This part closes a 300 mm water pipe by turning 90 degrees. Take the pipe's centre as datum.

It seals in a bonded rubber bore of 300 mm, 10 mm thick, with two flats in the rubber 144.5 mm above and below the centre. Two separate 35 mm shafts enter from above and below; each ends 100 mm from the centre, and the lower one needs 1 mm of end float. A taper pin fixes the upper shaft at 127 mm. Its seat is 12 mm at the small end, 1:50, 60 mm long, centred on the shaft and square to the disc.

Shut, the disc holds 78 kN from either side, carried by the shafts. Torque is up to 500 Nm. Open, it must leave 80 percent of the bore clear and swing into 300 mm pipes that start 39 mm from the centre. Water reaches 100 °C. Quantity: 1,500 a year.

Since the shafts stop 100 mm from the centre, the middle need not house one. I make the disc a lens, 30 mm thick at the centre and about 9 mm at the rim. Open, it leaves about 83 percent of the bore clear.

It must carry the bending alone. I estimate 240 MPa in the blade, to be tested, which rules out annealed 316. 17-4PH holds 860 MPa and needs no coating. The shape is symmetrical about its middle plane, so two dies can forge it.

The rim is turned to 301.6 mm with an 8 mm radius, so it rides into the rubber without cutting. The hub ends lie at 145.5 mm, pressing 1 mm into the flats, and their edges are rounded by 2 mm. The hubs are 56 mm, leaving 10.5 mm of wall round blind bores that stop at 99 mm for the float. Small flats, 58 mm apart, give the pin's drill a square start.

The model, in build123d:

```python
"""Disc."""

import math
from build123d import *

BORE_D, RING_D, LENGTH = 300, 371, 78
FILLET = 3
FLAT = 144.5
RIM_SQUEEZE, HUB_SQUEEZE = 0.8, 1  # of the cold rubber
DISC_T, CROWN_D, BEVEL_R, BEVEL_T = 30, 90, 138, 14
RIM_T, RIM_R = 9, 8
HUB_D, HUB_SHOULDER, HUB_TIP, HUB_TIP_D, HUB_ROUND, HUB_BLEND = 56, 100, 54, 22, 30, 8
PAD_W, PAD_T, PAD_SLOPE, PAD_FROM = 20, 58, 30, 115
HUB_FLOOR, PILOT_D, PILOT_ANGLE = 99, 25, 140  # blind bores, 1 mm deeper than the shafts reach, for end float
HUB_EDGE_R = 2  # the hub ends sweep over the rubber
SHAFT_D = 35
PIN_AT = 127
PIN_D = 12
PIN_L = 60
PIN_TAPER = 1 / 50
DISC_R, HUB_END = BORE_D / 2 + RIM_SQUEEZE, FLAT + HUB_SQUEEZE
RIM_EDGE = DISC_R - RIM_R + math.sqrt(RIM_R**2 - (RIM_T / 2) ** 2)
RIM_FOOT = RIM_EDGE - 0.25  # the turned band runs out here
PILOT_POINT = PILOT_D / 2 / math.tan(math.radians(PILOT_ANGLE / 2))
UP = (Align.CENTER, Align.CENTER, Align.MIN)
DOWN = (Align.CENTER, Align.CENTER, Align.MAX)


def level(height):
    """Plane across the shafts, facing outward. The pipe lies along z and the shafts along y, the upper one toward +y."""
    return Plane((0, height, 0), x_dir=(1, 0, 0), z_dir=(0, height, 0))


def pin_radius(along):
    """Radius of the pin's seat at a distance from the shaft's axis."""
    return (PIN_D + PIN_TAPER * (along + PIN_L / 2)) / 2


def disc_form(end):
    """The forged faces of blade and hubs, carried past the rim and cut off at the given height."""
    far = DISC_R + 2 * RIM_R
    thin = BEVEL_T + (RIM_T - BEVEL_T) * (far - BEVEL_R) / (RIM_EDGE - BEVEL_R)
    with BuildPart() as pads:  # flats for the pin's drill
        with BuildSketch(Plane.XY.offset(PAD_T / 2)):
            with Locations((0, PAD_FROM)):
                RectangleRounded(PAD_W, PAD_T, FILLET, align=(Align.CENTER, Align.MIN))
        extrude(amount=-PAD_T / 4)
        draft(pads.faces().sort_by(Axis.Z)[1:-1], Plane.XY.offset(PAD_T / 2), PAD_SLOPE)
        fillet(pads.edges().group_by(Axis.Z)[-1], FILLET)
        mirror(about=Plane.XY)
    with BuildPart() as form:
        with BuildSketch(Plane.XZ) as blade:
            with BuildLine():
                crown = TangentArc((CROWN_D / 2, DISC_T / 2), (BEVEL_R, BEVEL_T / 2), tangent=(1, 0))
                Polyline(crown @ 1, (far, thin / 2), (far, 0), (0, 0), (0, DISC_T / 2), crown @ 0)
            make_face()
            fillet(blade.vertices().sort_by_distance(crown @ 1)[0], RIM_R)
            mirror(about=Plane.XZ)
        revolve(axis=Axis.Z)
        with BuildSketch() as hubs:
            Polygon((0, HUB_TIP), (HUB_TIP_D / 2, HUB_TIP), (HUB_D / 2, HUB_SHOULDER), (HUB_D / 2, far), (0, far), align=None)
            fillet(hubs.vertices().group_by(Axis.Y)[1], HUB_ROUND)
            mirror(about=Plane.XZ)
        revolve(axis=Axis.Y)
        Box(RING_D, 2 * DISC_R, LENGTH, mode=Mode.INTERSECT)
        fillet(form.edges().filter_by(GeomType.BSPLINE).filter_by(lambda e: abs(e.center().Y) < HUB_END), HUB_BLEND)
        add(pads.part)
        fillet(form.edges(Select.NEW).filter_by(lambda e: e.center().Y < HUB_END), FILLET)
        Box(RING_D, 2 * end, LENGTH, mode=Mode.INTERSECT)
    return form.part


with BuildPart() as disc:
    add(disc_form(HUB_END))
    Cylinder(DISC_R + HUB_EDGE_R, LENGTH, mode=Mode.INTERSECT)
    fillet(disc.faces().filter_by(Plane.XZ).edges().filter_by(Axis.Z, reverse=True), HUB_EDGE_R)
    with BuildSketch(Plane.XZ):
        with Locations((RIM_FOOT, 0)):
            Rectangle(RIM_R, BEVEL_T, align=(Align.MIN, Align.CENTER))
        with Locations((DISC_R - RIM_R, 0)):
            Circle(RIM_R, mode=Mode.SUBTRACT)
    revolve(axis=Axis.Z, mode=Mode.SUBTRACT)  # toroidal sealing edge
    with Locations(level(HUB_FLOOR), level(-HUB_FLOOR)):
        Cylinder(SHAFT_D / 2, HUB_END, align=UP, mode=Mode.SUBTRACT)
        Cone(0, PILOT_D / 2, PILOT_POINT, align=DOWN, mode=Mode.SUBTRACT)
    with Locations((0, PIN_AT)):
        Cone(pin_radius(-PIN_L / 2), pin_radius(PIN_L / 2), PIN_L, mode=Mode.SUBTRACT)

result = disc.part
```
